- Stands round the contacts of a vacuum interrupter and catches the metal vapour of the arc before it coats the ceramic.
- Datum: the axis, and the upper face of a rib inside the ceramic.
- Rib: bore 61 mm; the shield stands on it, in a recess 75 mm across and 5 mm deep.
- Ceramic: bore 76 mm, from 29 mm below the datum to 91 mm above.
- Contacts: 50 mm across; the open gap lies 30 to 39 mm up. Keep at least 10 mm from them.
- Below, a moving cup 46 mm across passes through the shield's lower opening; keep 6 mm from it.
- The shield is at no fixed potential. Impulse voltage 75 kV; edges must not raise the field.
- The interrupter is joined in a vacuum furnace at 800 °C and breaks 20 kA.
- Three per breaker, 4,500 a year.

Vapour flies in straight lines, so the shield must bar nearly every line from the gap to the ceramic. Its wall is 72 mm inside, 11 mm clear of the contacts, and stands 75 mm high. Seen in section, a line from the gap's upper edge past the upper rim meets the ceramic's radius at about 39 + 36 x 13/7.6 = 101 mm, beyond the ceramic's end at 91.

Oxygen-free copper spreads the arc's heat and gives off little gas in vacuum. The wall is 1 mm thick.

The last 7 mm lean inward, which takes the free rim from 1 to 4.5 mm off the ceramic. A solid punch couldn't leave such a mouth, so the shield is spun over a split mandrel. Both rims are rounded to keep the field down.

A flange turned inward to 60 mm stands on the rib and leaves 7 mm to the moving cup. The shield is 74 mm across in its 75 mm recess: at 800 °C copper outgrows alumina by about 74 x 780 x 0.0000105 = 0.6 mm, and must not burst it.

CAD program (FreeCAD, mm):

```python
"""Arc shield. Its flange is brazed flat on the ceramic's rib; both rims are rounded, so that they don't raise the field."""

from math import atan2, cos, degrees, radians, sin, tan

import FreeCAD as App
import Part
from FreeCAD import Vector


def polar(r, angle, at=(0, 0)):
    return (at[0] + r * cos(radians(angle)), at[1] + r * sin(radians(angle)))


def bearing(a, b):
    return degrees(atan2(b[1] - a[1], b[0] - a[0]))


SHIELD_T = 1
ARC_SHIELD_BEND = 2.2
ARC_SHIELD = [(30, SHIELD_T / 2), (36.5, SHIELD_T / 2), (36.5, 68), (33, 75)]  # 11 clear of the contacts, and 7 of the moving cup


def outline(points):
    """A polygon's face in the XZ plane; the third number rounds that corner."""
    corners = [Vector(x, 0, z) for x, z, _ in points]
    arcs = []
    for i, corner in enumerate(corners):
        radius = points[i][2]
        back = (corners[i - 1] - corner).normalize()
        ahead = (corners[(i + 1) % len(corners)] - corner).normalize()
        half = back.getAngle(ahead) / 2
        reach = radius / tan(half)
        middle = corner + (back + ahead).normalize() * (radius / sin(half) - radius)
        arcs.append(Part.Arc(corner + back * reach, middle, corner + ahead * reach))
    edges = []
    for arc, following in zip(arcs, arcs[1:] + arcs[:1]):
        edges.append(arc.toShape())
        edges.append(Part.LineSegment(arc.EndPoint, following.StartPoint).toShape())
    return Part.Face(Part.Wire(edges))


def folded(line, t, radius):
    """The corners of a bent sheet's section, from its middle line."""
    ways = [bearing(a, b) for a, b in zip(line, line[1:])]
    sides = {1: [], -1: []}
    for p, before, after in zip(line, ways[:1] + ways, ways + ways[-1:]):
        bend = (after - before + 180) % 360 - 180
        for s, corners in sides.items():
            corner = polar(t / 2 / cos(radians(bend / 2)), before + bend / 2 + 90 * s, p)
            corners.append((*corner, radius if bend * s > 0 else radius + t) if abs(bend) > 0.01 else corner)
    return sides[1] + sides[-1][::-1]


def turned(points):
    """Revolves the (r, z) outline about z."""
    return outline(points).revolve(Vector(0, 0, 0), Vector(0, 0, 1), 360)


shield = turned([p if len(p) > 2 else (*p, 0.35 * SHIELD_T) for p in folded(ARC_SHIELD, SHIELD_T, ARC_SHIELD_BEND)])

result = shield
Part.show(result)
```
